Damp greenhouse air must stay out of a robot joint that has its driver board under a plastic cap. We need the seal between cap and housing.

The housing is a round barrel, 118 mm outside with a 5 mm wall, cut off by a plane that leans 25°. The cap's edge is parallel to this rim. Three screw bosses hold the cap at a fixed 1 mm from it. The cap's wall is 2.5 mm thick and stands over the outer part of the rim.

The cap is thin, so the seal must not push it out of shape, and both surfaces are only as flat as a painted machined rim and a moulded edge. The cap comes off for service with the arm in any position, and the seal should not fall out. 150 a year.

A rim that leans 25° is an ellipse, so the gasket is cut as one: 118 mm across and 118 / cos 25° = 130 mm long outside. Lying flat on the rim, it needs no stretching.

The gap is fixed at 1 mm by the bosses. Closed-cell EPDM foam 1.5 mm thick is squeezed by a third, enough to follow an uneven edge; open cells would still let damp air through at that squeeze. The foam yields easily, while a solid rubber of that thickness would bow the thin cap between its three screws.

The band is 4.7 mm wide on the short axis. It covers the rim to within 0.3 mm of the inner edge, so that no foam hangs into the joint, and the cap's wall always lands on it. It is glued to the housing and stays there when the cap comes off.

Laser cutting from sheet needs no tool, which suits 150 a year.

The part in OpenSCAD (millimetres):

```openscad
// Large cap gasket.

$fn = 240;

d = 118;
wall = 5;
RIM_SLOPE = 25;
CAP_GASKET_T = 1.5;

module cap_gasket() {
    stretch = 1 / cos(RIM_SLOPE);
    linear_extrude(CAP_GASKET_T)
        scale([stretch, 1])
            difference() {
                circle(d / 2);
                circle(d / 2 - wall + 0.3);
            }
}

cap_gasket();
```
